Inside a robot's forearm, a shaft must carry the drive of the wrist's bend axis from a spur wheel at the elbow to a bevel pinion at the wrist.

Datum is the rear end of the wheel's bore, 10 mm ahead of the hub's own rear end. The wheel has a 30 mm bore, 23 mm long, with a keyway for a 5 × 5 × 20 key. A 30 × 47 × 9 ball bearing follows directly, from 23 to 32 mm. The pinion has a splined bore from 805 to 835 mm: 28 teeth, module 1, 25 degree flanks.

The shaft turns inside a tube of 36 mm bore. Another shaft, 17 mm thick, turns inside it at a different speed, in one bearing that ends at the datum and another that starts at 837 mm. It is pushed in from the rear, past everything else. Torque is 14 N m rated and 45 at peak, speed up to 3,300 rpm. 1,500 a year.

With a 17 mm shaft inside and a 36 mm bore outside, this has to be a tube. I take 32 × 21 mm, which leaves 2 mm a side both within and without for bow and eccentricity. Over 0.78 m its first whirling speed is about 7,600 rpm, more than twice the running speed.

It is one length of heat-treated 42CrMo4 precision tube, ordered straightened, so there is no joint to run out. The rear is ground to 30 mm for wheel and bearing, and the step up to 32 locates the bearing. On a 31 mm tube it would be too low: the bearing's rounded corner can take up all of its 0.5 mm, and this bearing needs a shoulder of at least 32 mm. The shoulder's edge is deburred but not chamfered, as a chamfer would eat into its 1 mm. The key seat is 3 mm deep and leaves 1.5 mm of wall.

The front 31 mm carry the hobbed spline, 30 mm over its tips, which passes through the outer tube on assembly. Behind it a neck of 25.4 mm lets the hob run out. On this smallest ring 45 N m gives 26 N/mm² of shear; in the thin wall under the key it is about 30.

The model, in build123d:

```python
"""Bend shaft. z runs forward, and the brief's datum is at z = 223."""

import math
from collections import namedtuple
from functools import cache
from build123d import *

X = Vector(1, 0, 0)
Z = Vector(0, 0, 1)


def polar(radius, angle, centre=(0, 0)):
    return centre[0] + radius * math.cos(math.radians(angle)), centre[1] + radius * math.sin(math.radians(angle))


def oblong(a0, a1, b0, b1, *radius):
    return [(a0, b0, *radius), (a1, b0, *radius), (a1, b1, *radius), (a0, b1, *radius)]


EDGE = 0.5
PRESS = 0.01
SPUR_BACKLASH = 0.08
SPLINE_PLAY = 0.02
HUB_GAP = 7  # from a motor's flange to the hub on its shaft
WHEEL_X = {"J4": 246, "J5": 219, "J6": 195}  # rear ends of the teeth
ROLL_SPLINE = 43
BEND_SPLINE = 28
ROLL_SHAFT_REAR = 270
ROLL_SPLINE_LENGTH = 19
BEND_SHAFT_REAR, BEND_SHAFT_FRONT, BEND_JOURNAL, BEND_SPLINE_LENGTH = 223.5, 1058, 30, 31
BEND_TUBE = (32, 21)  # 2 a side round the twist shaft, for a tube that may bow 1.2 and be 0.5 eccentric; outside, the least shoulder for the 30 x 47 x 9 bearing
TWIST_JOURNAL = 17
Keyed = namedtuple("Keyed", "shaft key middle")
WHEEL_KEY = (5, 5, 20)
WHEEL_KEYS = {"J5": Keyed(BEND_JOURNAL, WHEEL_KEY, 235.5), "J6": Keyed(TWIST_JOURNAL, WHEEL_KEY, 199)}
SPLINE_NECK_FILLET, SPLINE_NECK, BROKEN_EDGE = 3.175, 16, 0.35  # of the two long shafts; the hob runs out in the neck; the chamfer is over 0.3 of the bearing shoulder's height, so stepped() leaves that edge sharp
Teeth = namedtuple("Teeth", "module count start end angle backlash", defaults=(20, SPUR_BACKLASH))


def point(way, level, spot=(0, 0)):
    a, b = spot
    return Vector(level, a, b) if way.X else Vector(a, level, b) if way.Y else Vector(a, b, level)


def place(way, level, spot=(0, 0), turn=0):
    """A location whose z is the way; its x is turned from the first toward the second of the other two axes."""
    return Plane(point(way, level, spot), x_dir=point(way, 0, polar(1, turn)), z_dir=way).location


def outline(corners, plane=Plane.XY):
    """A face through corners (a, b) or (a, b, radius)."""
    turning = sum(p[0] * q[1] - p[1] * q[0] for p, q in zip(corners, [*corners[1:], corners[0]]))
    with BuildSketch(plane) as sketch:
        Polygon(*[c[:2] for c in (corners if turning > 0 else corners[::-1])], align=None)
        for a, b, radius in (c for c in corners if len(c) == 3):
            fillet(sketch.vertices().sort_by_distance((a, b, 0))[0], radius)
    return sketch.sketch


def spun(profile, way=Z, at=(0, 0), mode=Mode.ADD):
    """Revolves a profile of (diameter, level) or (diameter, level, radius) about the axis through a spot."""
    axis, radial = point(way, 1), point(way, 0, (0, -1))
    plane = Plane(point(way, 0, at), x_dir=radial, z_dir=radial.cross(axis))
    revolve(outline([(d / 2, *rest) for d, *rest in profile], plane), Axis(plane.origin, axis), mode=mode)


def stepped(start, outer, inner=(), edge=EDGE):
    """The profile of a turned piece from its steps (diameter, level at which it ends), with chamfers on the outside corners and at the mouths of the bore."""
    def side(steps):
        return [p for (d, end), begin in zip(steps, [start, *[end for _, end in steps]]) for p in ((d, begin), (d, end))]
    corners, profile = side(outer) + side(inner or [(0, outer[-1][1])])[::-1], []
    for before, (d, z), after in zip([corners[-1], *corners], corners, [*corners[1:], corners[0]]):
        legs = [Vector((p[0] - d) / 2, p[1] - z) for p in (before, after)]
        cut = min(edge, *(0.3 * leg.length for leg in legs))
        outside = d > 0 and legs[0].cross(legs[1]).Z < 0 and (z in (start, outer[-1][1]) or (d, z) in side(outer) and cut == edge)
        profile += [(d + 2 * cut * leg.normalized().X, z + cut * leg.normalized().Y) for leg in legs] if outside else [(d, z)]
    return profile


def tooth_half(teeth, radius, count=None):
    """Half the angle that an involute tooth takes up at a radius."""
    count, pressure = count or teeth.count, math.radians(teeth.angle)
    pitch_radius = teeth.module * count / 2
    roll = math.acos(min(1, pitch_radius * math.cos(pressure) / radius))
    return math.degrees((math.pi * teeth.module / 2 - teeth.backlash) / (2 * pitch_radius) + math.tan(pressure) - pressure - math.tan(roll) + roll)


def tip_d(teeth):
    return teeth.module * (teeth.count + 2)


def tooth_flanks(teeth, tip=1.0, root=1.25, shares=(1,)):
    """Points on each flank, in turn round the wheel: on the pitch circle, and at these shares of the way to root and tip."""
    heights = sorted([0, *[end * share for end in (-root, tip) for share in shares]])
    radii = [teeth.module * (teeth.count / 2 + height) for height in heights]
    return [[polar(r, 360 * k / teeth.count + side * tooth_half(teeth, r)) for r in radii[::-side]] for k in range(teeth.count) for side in (-1, 1)]


def cut_teeth(teeth):
    """Hobs spur teeth or a shaft's spline."""
    falling, rising = tooth_flanks(teeth, tip=1.15)[1:3]
    with BuildSketch(Plane.XY.offset(teeth.start)) as gap:
        with BuildLine():
            ThreePointArc(*falling)
            Line(falling[2], rising[0])
            ThreePointArc(*rising)
            Polyline(rising[2], polar(tip_d(teeth) / 2 + teeth.module / 3, 180 / teeth.count), falling[0])
        make_face()
    groove = Solid.extrude(gap.sketch.face(), Z * (teeth.end - teeth.start))
    with PolarLocations(0, teeth.count):
        add(groove, mode=Mode.SUBTRACT)


def spline(count, start, end, play=SPLINE_PLAY):
    """An involute spline of module 1; 25 degree flanks"""
    return Teeth(1, count, start, end, 25, play)


def key_place(keyed):
    """On a motor's shaft, or on the seat of a wheel."""
    width, high, _ = keyed.key
    middle = keyed.middle if isinstance(keyed, Keyed) else -(keyed.shaft_length + HUB_GAP) / 2
    return place(X, keyed.shaft / 2 - high / 2 - width / 10, (0, middle), 90)


@cache
def make_key(width, high, length):
    """DIN 6885 A."""
    with BuildPart() as key:
        with BuildSketch():
            SlotOverall(length, width)
        extrude(amount=high)
    return key.part


J4_WHEEL_SPLINE = spline(ROLL_SPLINE, WHEEL_X["J4"] + 9, ROLL_SHAFT_REAR + ROLL_SPLINE_LENGTH)
BEND_SHAFT_TEETH = spline(BEND_SPLINE, BEND_SHAFT_FRONT - BEND_SPLINE_LENGTH, BEND_SHAFT_FRONT)
BEND_SHAFT = stepped(BEND_SHAFT_REAR, [(BEND_JOURNAL + PRESS, J4_WHEEL_SPLINE.start), (BEND_TUBE[0], BEND_SHAFT_TEETH.start), (tip_d(BEND_SHAFT_TEETH) + PRESS, BEND_SHAFT_FRONT)],
                     [(BEND_TUBE[1], BEND_SHAFT_FRONT)], BROKEN_EDGE)


def spline_neck(teeth):
    """Diameter and ends of the neck behind a spline."""
    end = teeth.start + SPLINE_NECK_FILLET
    return teeth.count - 2.6, end - SPLINE_NECK, end


profile = BEND_SHAFT
teeth = BEND_SHAFT_TEETH
keyed = WHEEL_KEYS["J5"]
grooves = ()

key, (neck_d, start, end) = make_key(*keyed.key), spline_neck(teeth)
with BuildPart() as shaft:
    spun(profile)
    with BuildSketch(Plane.XZ), Locations((neck_d / 2, (start + end) / 2)):
        RectangleRounded(SPLINE_NECK, SPLINE_NECK, SPLINE_NECK_FILLET, align=(Align.MIN, Align.CENTER))
    revolve(axis=Axis.Z, mode=Mode.SUBTRACT)
    for d, *ends in grooves:
        spun(oblong(d, 2 * d, *ends), mode=Mode.SUBTRACT)
    cut_teeth(teeth)
    with Locations(key_place(keyed)):
        add(key, mode=Mode.SUBTRACT)

result = shaft.part
```
